- This tube is the backbone of a small fan motor: it holds both ball bearings in line and carries the stator. Heights z are from the fan's outlet face, in mm.
- Bearings: outer rings Ø5 × 2.5, bore of the ring 4.3; at z 3 to 5.5 and z 16 to 18.5. They are bonded in, one from each end. A 2 N preload pushes them toward each other.
- Shaft: Ø2, turning at 6,000 rpm.
- Stator: bore Ø6.66, z 9.5 to 15.5, slid on from the front and glued; its underside needs a stop.
- Insulator below the stator: bore Ø7.8.
- Plastic motor base, moulded round the tube from z 3 to 7; it must never turn or pull out.
- Torque 0.5 N mm; air -10 to 70 °C.
- Yearly need: 200,000.

Two bearings in line and a stator concentric with them call for a turned piece. I choose free-cutting brass C360, from bar.

The seats are bored to 5.02 mm, which leaves room for retaining compound; a press fit would squeeze the rings onto the balls. Between them the bore narrows to 4.4 mm. That gives each outer ring a shoulder 0.31 mm high to take the preload, and stays clear of the shields.

Outside, the tube is 6.6 mm where the stator sits, which leaves a 0.79 mm wall round the front bearing. Below z 9.5 it steps out to 7.4 mm, and the stator stops on that step. The foot is knurled against turning, and a groove 0.8 mm wide and 0.4 mm deep fills with plastic against pulling out.

The mouths are chamfered 0.2 mm to lead the bearings in. The second seat is bored after re-chucking, so its alignment depends on the collet.

The part in OpenSCAD (millimetres):

```openscad
// Bearing tube.

$fn = 96;

POCKET_H = 3;
HUB_Z = 8;  // rear rim of the rotor's hub, where its magnet ring begins; the stator is centred on the magnet
BEARING_D = 5;
BEARING_W = 2.5;
REAR_BEARING_Z = POCKET_H;
FRONT_BEARING_Z = 16;
SEAT_D = BEARING_D + 0.02;  // for retaining compound: a press fit would pinch the balls
TUBE_D = 6.6;
FOOT_D = 7.4;
TUBE_BORE = 4.4;
TUBE_CHAMFER = 0.2;
LOCK_Z = 5.2;
LOCK_W = 0.8;
LOCK_D = 6.6;
TUBE_TOP = FRONT_BEARING_Z + BEARING_W;
MAGNET_H = 9;
SHEETS = 12;
SHEET_T = 0.5;
STACK_H = SHEETS * SHEET_T;
STACK_Z = HUB_Z + (MAGNET_H - STACK_H) / 2;
eps = 0.01;

// The solid of revolution of an outline of (radius, z).
module turned(points) {
    rotate_extrude() polygon(points);
}

// The tube's outside: a foot with a locking groove, its knurl not drawn, and the stator's seat.
module tube_blank() {
    foot = FOOT_D / 2;
    c = TUBE_CHAMFER;
    turned([
        [0, POCKET_H], [foot, POCKET_H],
        [foot, LOCK_Z], [LOCK_D / 2, LOCK_Z],
        [LOCK_D / 2, LOCK_Z + LOCK_W], [foot, LOCK_Z + LOCK_W],
        [foot, STACK_Z], [TUBE_D / 2, STACK_Z],
        [TUBE_D / 2, TUBE_TOP - c], [TUBE_D / 2 - c, TUBE_TOP],
        [0, TUBE_TOP]
    ]);
}

module bearing_tube() {
    seat = SEAT_D / 2;
    bore = TUBE_BORE / 2;
    c = TUBE_CHAMFER;
    shoulder = REAR_BEARING_Z + BEARING_W;
    difference() {
        tube_blank();
        turned([
            [0, POCKET_H - eps], [seat + c, POCKET_H - eps],
            [seat + c, POCKET_H], [seat, POCKET_H + c],
            [seat, shoulder], [bore, shoulder],
            [bore, FRONT_BEARING_Z], [seat, FRONT_BEARING_Z],
            [seat, TUBE_TOP - c], [seat + c, TUBE_TOP],
            [seat + c, TUBE_TOP + eps], [0, TUBE_TOP + eps]
        ]);
    }
}

bearing_tube();
```
